A pressed thermoset helicopter blade needs a filler in its rear part, because mass behind the pitch axis spoils its balance.

Datum: blade bolt; x toward the tip, y toward the trailing edge.

- Blade section: symmetric, 60 mm chord, trailing edge at y = 44 mm. Half thickness is 2.9 mm at y = 26.5 and 1.6 mm at y = 36.
- Leave at least 1.2 mm of skin above and below, and a solid trailing edge of at least 5 mm.
- It is glued to the rear face of the main core: y = 26.5 mm, 3.15 mm high, running from x = 117 to 620 mm. It may run on toward the tip, but no further than x = 660 mm.
- It must keep its shape while the blade is pressed and cured.
- 3,000 a year.

This filler has to be light and rigid, and to stay so in the hot press. Common polystyrene foam would collapse there, so it is PMI foam of about 110 kg/m³. The blade must then be cured at no more than about 130 °C and 0.3 MPa, with a resin that allows it: a moulding compound pressed at 10 MPa or more would crush this foam. A constant section lets me saw it as a bevelled strip and cut it to length, with no mould.

The strip is a wedge 9.5 mm wide. Its front is 2.9 mm high, just inside the main core's 3.15 mm face, and its rear is 0.6 mm. This follows the blade's taper and leaves 1.3 to 1.4 mm of skin on each side. It ends at y = 36 mm, so 8 mm of solid material forms the trailing edge, which takes the knocks.

It runs from x = 118 to 645 mm, 527 mm in all. The volume is 16.6 mm² × 527 mm = 8.8 cm³. Filled with thermoset at about 1.4 g/cm³, that space would weigh some 12 g, all of it well behind the pitch axis.

The model, in FreeCAD:

```python
"""Edge core."""

import FreeCAD as App
import Part
from FreeCAD import Vector

EDGE_CORE, EDGE_CORE_X = [(26.5, -1.45), (36, -0.3), (36, 0.3), (26.5, 1.45)], (118, 645)  # a wedge behind the core


def make_edge_core():
    """It keeps the trailing edge light."""
    start, end = EDGE_CORE_X
    points = [Vector(start, y, z) for y, z in EDGE_CORE]
    face = Part.Face(Part.makePolygon([*points, points[0]]))
    return face.extrude(Vector(end - start, 0, 0))


result = make_edge_core()
Part.show(result)
```
